Holds 50 L of dirty water under suction in a floor-cleaning machine. x counts back from the blower plate's rear face, y left, z up from the mounting deck.
- Blower inlet at y −135, z 295, sealed by a 10 mm foam ring that wants 30 % squeeze. Suction hose arrives at y 0, z 295.
- Side frames: inner faces at y ±270. Next tank: x 280.
- Cover above: underside at z 468 at x 0, rising 26.5° to the rear. It opens for cleaning; caps need 30 mm.
- The next tank's filler reaches in at y 112 to 222, from x 164 back, above z 473 there and z 413 at x 280.
- Deck openings for four feet: x 52 and 142, y ±140. Hand drain: x 97, y 205. Pump outlet in front: y −200, z 42. Level switch in the top: x 66, y −195.
- Vacuum up to 0.18 bar. Dirt and detergent.
- 300 a year; tooling about 7,500 euros.

A closed 50 L shape at 300 a year and that tooling budget means rotational moulding. HDPE stands detergent and can be welded, so no fastener has to pass a wet wall.

Vacuum sets the form. On a front of about 0.5 × 0.43 m, 0.18 bar presses with 3.9 kN. I use 8 mm walls, with two grooves across the front and three across the back, each 21.5 mm deep. Three pairs of 40.2 mm holes take pipes welded from front to back. I expect the walls to give up to 6 mm, still to be tested.

The front stands at x 7, which squeezes the foam from 10 to 7 mm. Suction draws the front back off the foam, though: if it gives 3 mm at the blower inlet, the ring no longer seals, so the test must measure there too. The tank is 267 mm deep and 516 wide, and its top follows the cover 40 mm below the outside. One rear corner is notched, 8 mm clear of the filler's front and side and 7 mm clear of its sloped underside.

A 200 mm hatch opening lets a hand in to clean. Two slanted holes in the front take the air pipes, which rise inside to above the water. Outer edges have a 25 mm radius so the wall forms evenly.

CAD program (build123d, mm):

```python
"""Waste tank. The numbers count x forward from the machine's swivel axis and z up from the floor: the brief's x is -98 - x, and its z is z - 530.

The solid comes out tipped: its origin lies on the cover's outside at the brief's x -68, z 438, its x runs forward down the cover, and its z stands square to the cover. Only HATCH_AT and WASTE_LEVEL are given in this tipped x and y."""

import functools
import math
from build123d import *

ROOF_FRONT = (-30, 968)
ROOF_SLOPE = 26.5


def sin(a):
    return math.sin(math.radians(a))


def cos(a):
    return math.cos(math.radians(a))


def tan(a):
    return math.tan(math.radians(a))


def sloped(at, angle):
    """A seat across the robot through (x, z); its face tips forward by the angle, and its y is the robot's."""
    return Plane((at[0], 0, at[1]), (cos(angle), 0, -sin(angle)), (sin(angle), 0, cos(angle)))


def spot(seat, x, y, z=0):
    return seat.from_local_coords((x, y, z))


def outline(points):
    """A sketch through the points; a third number rounds that corner."""
    with BuildSketch() as sketch:
        turn = sum(a[0] * b[1] - a[1] * b[0] for a, b in zip(points, [*points[1:], points[0]]))
        Polygon(*[p[:2] for p in (points if turn > 0 else points[::-1])], align=None)
        for p in points:
            if len(p) > 2:
                fillet(sketch.vertices().sort_by_distance((p[0], p[1], 0))[0], p[2])
    return sketch.sketch


def across(a, b):
    """The facet that runs across the robot through two points (x, z)."""
    return [(a[0], 0, a[1]), (b[0], 0, b[1]), (a[0], 100, a[1])]


def pair(*points):
    """A facet through three points on the left, and its mirror image."""
    return [[(x, s * y, z) for x, y, z in map(tuple, points)] for s in (1, -1)]


def facet_body(facets, inside, radius, inset=0.0, seat=Plane.XY, open_facets=()):
    """The body that the facets enclose, moved in by inset, with its edges rounded except those on the open facets; in the seat's coordinates."""
    planes = []
    for facet in [*facets, *open_facets]:
        a, b, c = (seat.to_local_coords(Vector(p)) for p in facet)
        normal = (b - a).cross(c - a).normalized()
        normal *= -1 if normal.dot(seat.to_local_coords(Vector(inside)) - a) > 0 else 1
        planes.append(Plane(a - normal * inset * (facet in facets), z_dir=normal))
    with BuildPart() as body:
        Box(3000, 3000, 3000)
        for plane in planes:
            split(bisect_by=plane, keep=Keep.BOTTOM)
        if radius:
            fillet([e for e in body.edges() if all(abs(p.to_local_coords(e.center()).Z) > 1e-3 for p in planes[len(facets):])], radius - inset)
    return body.part


def level(seat, z):
    """The facet parallel to a seat."""
    return [spot(seat, 0, 0, z), spot(seat, 100, 0, z), spot(seat, 0, 100, z)]


ROOF = sloped(ROOF_FRONT, ROOF_SLOPE)
DECK_Z = 530
TANK_Y = 258
TANK_EDGE = 25
TANK_BREAK = 11
WASTE_WALL = 8
WASTE_X, WASTE_DROP, WASTE_HEEL = (-105, -372), 40, 500
RIB_DEPTH = 22
RIB_WIDTH = (48, 22)
WASTE_RIBS = ((650, 755), (650, 755, 860))
STRUTS = [(0, 702), (-67, 808), (90, 808)]
HATCH_AT, HATCH_D = (-200, -30), 200  # on the waste tank's top
CLEAN_FRONT = -378
EAR_Y, EAR_FRONT, EAR_TOP, EAR_FLOOR, EAR_EDGE, EAR_GAP = (112, 222), -262, 1045, (1003, 943), 15, 8  # the clean tank's filler reaches forward under the lid
FILLER_AT = (-318, sum(EAR_Y) / 2)
PORT_D = 20
BLOWER_AT = (-135, 825)
SUCTION_AT = (0, 825)
RISER_D = 40
RISER_SLOPE = 43
RISER_HOLE = RISER_D + 0.2
WASTE_PORT = (-200, 572)  # y, z on the front: the pump outlet
DUMP_AT = (-195, 205)
DUMP_BORE = 28
WASTE_LEVEL = (-130, -195)
UP = (0, 0, 1)
FORE = (1, 0, 0)
AFT = (-1, 0, 0)


def flat(z):
    return Plane.XY.offset(z)


def wall(x):
    """A seat drawn in (y, z) that faces forward."""
    return Plane.YZ.offset(x)


def at(seat, points, z=0):
    """Places on a seat, standing along its normal."""
    return [Location(seat) * Pos(x, y, z) for x, y in points]


def holes(places, d, depth=30):
    """Holes through what lies within depth of each place, either way along its axis."""
    with Locations(*places):
        Cylinder(d / 2, 2 * depth, mode=Mode.SUBTRACT)


WASTE_FRONT = wall(WASTE_X[0])
WASTE_TOP = ROOF.offset(-WASTE_DROP)
WASTE_FITTINGS = at(WASTE_FRONT, [WASTE_PORT])
RISERS = [Pos(WASTE_X[0], *port) * Rot(0, RISER_SLOPE - 90, 0) for port in (BLOWER_AT, SUCTION_AT)]
LEVEL_SWITCH_AT = at(WASTE_TOP, [WASTE_LEVEL])


def within(seat, places):
    """The places in a seat's coordinates."""
    return [Location(seat).inverse() * place for place in places]


def tank_sides():
    return [level(Plane.XY, DECK_Z), *pair((0, TANK_Y, 0), (100, TANK_Y, 0), (0, TANK_Y, 100))]


def ribs(face, heights, inset, seat=Plane.XY):
    """Cuts grooves across a wall; the face's x runs up the wall and its z out of the tank."""
    (mouth, floor), slope = RIB_WIDTH, math.degrees(math.atan2(RIB_DEPTH, (RIB_WIDTH[0] - RIB_WIDTH[1]) / 2))
    grow, outer, inner = inset * tan(slope / 2), 14 - inset, 8 + inset
    half = [(mouth / 2 + 20, 2), (mouth / 2 + 20, 0.5 - inset), (mouth / 2 + grow, 0.5 - inset, outer), (floor / 2 + grow, 0.5 - RIB_DEPTH - inset, inner)]
    section = outline([(s * p[0], *p[1:]) for s in (1, -1) for p in half[::s]])
    for height in heights:
        place = Location(seat).inverse() * Location(face) * Pos(height, 0) * Rot(90, 0, 0)
        extrude(place * section, TANK_Y + 10, both=True, mode=Mode.SUBTRACT)
        fillet(edges(Select.NEW), TANK_BREAK - inset)


def wall_face(x, way):
    return Plane((x, 0, 0), UP, way)


@functools.cache
def waste_tank_body(inset=0.0):
    """In the roof's coordinates, so that the hatch's hole lies along z; the tank stands on its heel while that is cut."""
    facets = [*tank_sides(), *(level(Plane.YZ, x) for x in WASTE_X), level(WASTE_TOP, 0), level(ROOF, -WASTE_HEEL)]
    notch = [level(Plane.ZX, EAR_Y[0] - EAR_GAP), level(Plane.YZ, EAR_FRONT + EAR_GAP), across((EAR_FRONT, EAR_FLOOR[0] - EAR_GAP), (CLEAN_FRONT, EAR_FLOOR[1] - EAR_GAP))]
    beyond = [level(Plane.ZX, TANK_Y + 20), level(Plane.YZ, WASTE_X[1] - 20), level(ROOF, 0)]
    with BuildPart() as body:
        add(facet_body(facets, (-200, 0, 700), TANK_EDGE, inset, ROOF))
        add(facet_body(notch, (*FILLER_AT, EAR_TOP), EAR_EDGE, -inset, ROOF, beyond), mode=Mode.SUBTRACT)
        fillet(body.edges(Select.NEW), TANK_BREAK - inset)
        for x, way, heights in zip(WASTE_X, (FORE, AFT), WASTE_RIBS):
            ribs(wall_face(x, way), heights, inset, ROOF)
    return body.part


with BuildPart() as tank:
    add(waste_tank_body())
    add(waste_tank_body(WASTE_WALL), mode=Mode.SUBTRACT)
    holes(at(flat(-WASTE_DROP), [HATCH_AT]), HATCH_D, 10)
    holes(within(ROOF, WASTE_FITTINGS + LEVEL_SWITCH_AT), PORT_D, 10)
    holes(within(ROOF, at(flat(DECK_Z), [DUMP_AT])), DUMP_BORE, 10)
    holes(within(ROOF, RISERS), RISER_HOLE, 36)
    holes(within(ROOF, [place for x in WASTE_X for place in at(wall(x), STRUTS)]), RISER_HOLE, 10)

result = tank.part
```
